Outer half of a right-hand mecanum wheel for a toy car; 40,000 a year. Datum: wheel axis and rollers' middle plane, outward positive, angles seen from outside.

Nine steel pins, 2.0 x 32 mm, cross that plane at 26.9 mm radius, at 5° and every 40° on, tilted 45° with outer ends clockwise. Each carries a free roller 28 mm long, a barrel 11.2 mm thick in the middle that narrows to 8.1 mm. Hold the outer ends; the rollers are threaded on before the other half closes.

That half meets yours at -11.0 with a rim of 28.0 mm bore, 1.2 mm high, a 2.0 mm key at 0° reaching in to 12.9 mm radius, and four 2.2 x 8 screws at 11 mm radius (45°, 135° and so on), seated at -12.5.

The cross axle (4.74 mm, ribs 1.74 mm, crests 4.9 mm) ends at -3.1. Add four 4.9 mm accessory holes at 8 mm radius (0°, 90° and so on), where the other half has 6.2 mm holes. Torque 60 mN m, load 5 N. Room: 32 mm radius, +16 mm.

The axle ends behind the middle plane and the pins end well ahead of it, so the piece is a cup: a hub 7.8 mm deep, a cone with about 1.5 mm of wall, and a scalloped ring at +14.3 mm. Nine wedges on the ring hold the pins.

Each pocket is drawn out along the wheel's axis, so the tilted pins need no slides and the mould is a straight pull. The pockets are 1.94 mm wide and pinch the 2.0 mm pins, which stand by themselves while the rollers go on. The wedges' faces leave 0.2 mm to each roller's end.

The hub has a 4.8 mm cross hole for the axle's crests to grip, and a 2.2 mm wide keyway that sets the two halves' pockets in line. Screw pilots of 1.7 mm stop 0.8 mm short of the cup's floor, so the face stays closed. Pockets between the holes keep the thick hub from sinking.

ABS holds these shapes accurately and takes tapping screws well.

The model, in build123d:

```python
"""Outer half right."""

from functools import cache
from math import atan2, cos, radians, sin, sqrt
from build123d import *

PITCH = 8.0
BEAM_H = 7.8
HOLE_D, CBORE_D, CBORE_H = 4.9, 6.2, 0.8
POCKET_H = 3.0
LAND, FLARE = 2.2, 0.05  # a hole grips over twice LAND, and opens by FLARE a side toward its mouths
CROSS_D, CROSS_RIB = 4.8, 1.8
GRIP = 0.06  # interference of a friction fit, whose cores are fitted to 0.02
HALF = BEAM_H / 2
WHEEL_R = 32.5
WHEEL_HALF = 14.3
ROLLERS, ROLLER_AT, ROLLER_TILT, ROLLER_PHASE = 9, 26.9, 45.0, 5.0
CORE_L = 28.0
ROLLER_PIN_D = 2.0
ROLLER_PIN_L = 32.0
END_PLAY = 0.2
POCKET_LEAD = 0.35
FLANGE_T, CUP_WALL, CUP_R, FLOOR_R, FLOOR_Z = 1.6, 1.5, 19.75, 12.5, -3.2
HUB_Z = FLOOR_Z - BEAM_H
HUB_BOSS_D, HUB_RIB, WHEEL_SCREW_R = 6.8, 1.0, 11.0
LOBE = [(12, 27.2), (16.5, 28.2), (20, 30.6), (24.5, 31.3), (31, 30.6), (38, 29.2), (45, 27.9)]  # degrees from a roller's middle, radius
NOTCH_APEX, NOTCH_DEPTH, NOTCH_END = (16.0, 12.0), 2.8, 34.0
WEDGE_Z, RIM_R, RIM_DROP = 8.6, 27.6, 0.7  # the face falls away by RIM_DROP a millimetre outside RIM_R
SCREW_L = 8.0
SCREW_PILOT = 1.7
BASE = (Align.CENTER, Align.CENTER, Align.MIN)
SIDES = (-1, 1)


def polar(angle, radius):
    return radius * cos(radians(angle)), radius * sin(radians(angle))


@cache
def cross(more=0.0):
    """The section of a cross hole, or with more below zero, of the axle that grips in it."""
    with BuildSketch() as section:
        Rectangle(PITCH, CROSS_RIB + more)
        Rectangle(CROSS_RIB + more, PITCH)
        fillet(section.vertices().sort_by_distance((0, 0, 0))[:4], 0.3)
        Circle((CROSS_D + more) / 2, mode=Mode.INTERSECT)
    return section.sketch


@cache
def pin_hole(ends=SIDES):
    """The room of an accessory hole through the hub, counterbored at those ends. Two core pins of the mould meet in its middle."""
    r, bore, shoulder = HOLE_D / 2, CBORE_D / 2, HALF - CBORE_H
    counterbored = [(r, LAND), (r + FLARE, shoulder), (bore - FLARE, shoulder), (bore + FLARE, HALF + CBORE_H), (0, HALF + CBORE_H)]
    plain = [(r, LAND), (r + FLARE, PITCH / 2), (0, PITCH / 2)]
    upper, lower = (counterbored if end in ends else plain for end in (1, -1))
    with BuildPart() as hole:
        with BuildSketch(Plane.XZ):
            Polygon(*[(x, -z) for x, z in lower[::-1]], *upper, align=None)
        revolve(axis=Axis.Z)
    return hole.part


@cache
def cross_hole():
    """The room of the axle's cross hole through the hub."""
    with BuildPart() as hole:
        loft([Pos(0, 0, z) * cross(more) for z, more in ((-PITCH / 2, 2 * FLARE), (-LAND, 0), (LAND, 0), (PITCH / 2, 2 * FLARE))], ruled=True)
    return hole.part


@cache
def flange_outline():
    with BuildSketch() as outline:
        with BuildLine():
            Spline(*[polar(k * 360 / ROLLERS + a, r) for k in range(ROLLERS) for a, r in LOBE], periodic=True)
        make_face()
    return outline.sketch


@cache
def flange_notch():
    """The V that each lobe shows on the wheel's face: one wall is square to the roller, the other follows the next roller."""
    x, y = NOTCH_APEX
    with BuildPart() as notch:
        with BuildSketch(Plane.YZ.offset(NOTCH_END)):
            Polygon((y - 0.6, WHEEL_HALF + 0.6), (y + NOTCH_DEPTH + 0.6, WHEEL_HALF - NOTCH_DEPTH - 0.6), (y + 30, WHEEL_HALF + 0.6), align=None)
        loft([*notch.pending_faces, Vertex(x - 3.2, y - 0.6, WHEEL_HALF + 0.6)], ruled=True)
        with Locations(Rot(0, 0, 51) * Pos(0, 20, 0)):
            Box(100, 40, 100, mode=Mode.SUBTRACT)
    return notch.part


@cache
def flange_face():
    """All that lies under the wheel's face, whose rim is bevelled."""
    with BuildPart() as under:
        with BuildSketch(Plane.XZ):
            Polygon((0, 0), (NOTCH_END, 0), (NOTCH_END, WHEEL_HALF - RIM_DROP * (NOTCH_END - RIM_R)), (RIM_R - 1, WHEEL_HALF + RIM_DROP), (0, WHEEL_HALF + RIM_DROP), align=None)
        revolve(axis=Axis.Z)
    return under.part


@cache
def pin_pocket(width):
    """The end of a roller's pin, drawn out along the wheel's axis, with a lead-in from the wedge's face."""
    place, deep, face = Pos(ROLLER_AT, 0, 0) * Rot(-ROLLER_TILT, 0, 0), ROLLER_PIN_L / 2 + 0.1, CORE_L / 2 + END_PLAY
    with BuildPart() as pocket:
        with Locations(place):
            Cylinder(width / 2, deep, align=BASE)
        reach = deep / sqrt(2)
        with BuildSketch(Plane.YZ.offset(ROLLER_AT)):
            Polygon((0, 0), (reach, 0), (reach, reach), align=None)
        extrude(amount=width / 2, both=True)
        extrude(pocket.faces().filter_by(GeomType.PLANE).sort_by(Axis((0, 0, 0), (0, 1, 1)))[-1], WEDGE_Z, dir=(0, 0, -1))
        with BuildSketch(Plane(place * Pos(0, 0, face - 0.05))):
            Rectangle(width + 2 * POCKET_LEAD + 0.1, PITCH / 2, align=(Align.CENTER, Align.MIN))
        extrude(amount=POCKET_LEAD + 0.1, taper=45)
    return pocket.part


@cache
def flange():
    """The scalloped ring of a left-hand wheel, with a wedge for each roller."""
    face, under = (CORE_L / 2 + END_PLAY) * sqrt(2), WHEEL_HALF - FLANGE_T
    with BuildPart() as wedge:
        for x, low, flat, foot in ((CUP_R - 3, under - 0.2, 12.6, 14.0), (ROLLER_AT - 2.6, WEDGE_Z, 14.4, 22.0), (NOTCH_END, WEDGE_Z, 14.4, 22.0)):
            with BuildSketch(Plane.YZ.offset(x)):
                Polygon((face - under - 0.3, under + 0.3), (face - low, low), (flat, low), (foot, under + 0.3), align=None)
        loft(ruled=True)
    with BuildPart() as blank:
        loft([Pos(0, 0, WEDGE_Z - 1) * scale(flange_outline(), 0.995, about=(0, 0, 0)), Pos(0, 0, WHEEL_HALF) * flange_outline()], ruled=True)
    with BuildPart() as ring:
        with Locations((0, 0, under)):
            Cylinder(WHEEL_R, FLANGE_T, align=BASE)
        with PolarLocations(0, ROLLERS):
            add(wedge.part)
        add(blank.part, mode=Mode.INTERSECT)
        add(flange_face(), mode=Mode.INTERSECT)
        with PolarLocations(0, ROLLERS):
            add(flange_notch(), mode=Mode.SUBTRACT)
        Cylinder(CUP_R + 0.3, 2 * WHEEL_R, mode=Mode.SUBTRACT)
    return ring.part


WHEEL_SCREWS = [polar(45 + 90 * k, WHEEL_SCREW_R) for k in range(4)]
DRUM_R, KEY_W = FLOOR_R + CUP_WALL, 2.0


@cache
def hub_pockets(less):
    with BuildSketch() as pockets:
        Circle(FLOOR_R - 1.6 - less)
        Circle(HUB_BOSS_D / 2 + less, mode=Mode.SUBTRACT)
        with PolarLocations(PITCH, 4):
            Circle(HUB_BOSS_D / 2 + less, mode=Mode.SUBTRACT)
            Rectangle(PITCH + 4, HUB_RIB + 2 * less, mode=Mode.SUBTRACT)
        with PolarLocations(12.8, 4, start_angle=45):
            Circle(4.3 + less, mode=Mode.SUBTRACT)
    return pockets.sketch


@cache
def make_outer_half_left():
    with BuildPart() as half:
        with BuildSketch(Plane.XZ):
            Polygon((0, HUB_Z), (DRUM_R - 0.15, HUB_Z), (DRUM_R, FLOOR_Z - 0.4), (CUP_R + CUP_WALL - 0.3, WHEEL_HALF - FLANGE_T + 0.4), (CUP_R + 0.6, WHEEL_HALF),
                    (CUP_R, WHEEL_HALF), (FLOOR_R, FLOOR_Z), (0, FLOOR_Z), align=None)
        revolve(axis=Axis.Z)
        with Locations(Rot(0, 0, -ROLLER_PHASE)):
            add(flange())
            with PolarLocations(0, ROLLERS):  # these pockets pinch the pins, which then stand by themselves
                add(pin_pocket(ROLLER_PIN_D - GRIP), mode=Mode.SUBTRACT)
        with Locations((0, 0, FLOOR_Z - HALF)):
            add(cross_hole(), mode=Mode.SUBTRACT)
            with PolarLocations(PITCH, 4):
                add(pin_hole(()), mode=Mode.SUBTRACT)
        for z, way in ((FLOOR_Z, -1), (HUB_Z, 1)):
            for mouth, bottom in zip(*[hub_pockets(less).faces().sort_by(lambda f: atan2(f.center().Y, f.center().X)) for less in (0, FLARE)]):
                loft([Pos(0, 0, z) * mouth, Pos(0, 0, z + way * POCKET_H) * bottom], ruled=True, mode=Mode.SUBTRACT)
        with Locations(*[(x, y, HUB_Z) for x, y in WHEEL_SCREWS]):
            Cone(SCREW_PILOT / 2 + FLARE, SCREW_PILOT / 2 - FLARE, SCREW_L - CUP_WALL + 0.5, align=BASE, mode=Mode.SUBTRACT)
        with Locations((DRUM_R, 0, HUB_Z)):  # keyway that clocks the inner flange
            Box(2.6, KEY_W + 0.2, 1.4, align=BASE, mode=Mode.SUBTRACT)
    return half.part


shape = make_outer_half_left()

with BuildPart() as half:
    add(shape)
    mirror(about=Plane.XZ, mode=Mode.REPLACE)

result = half.part
```
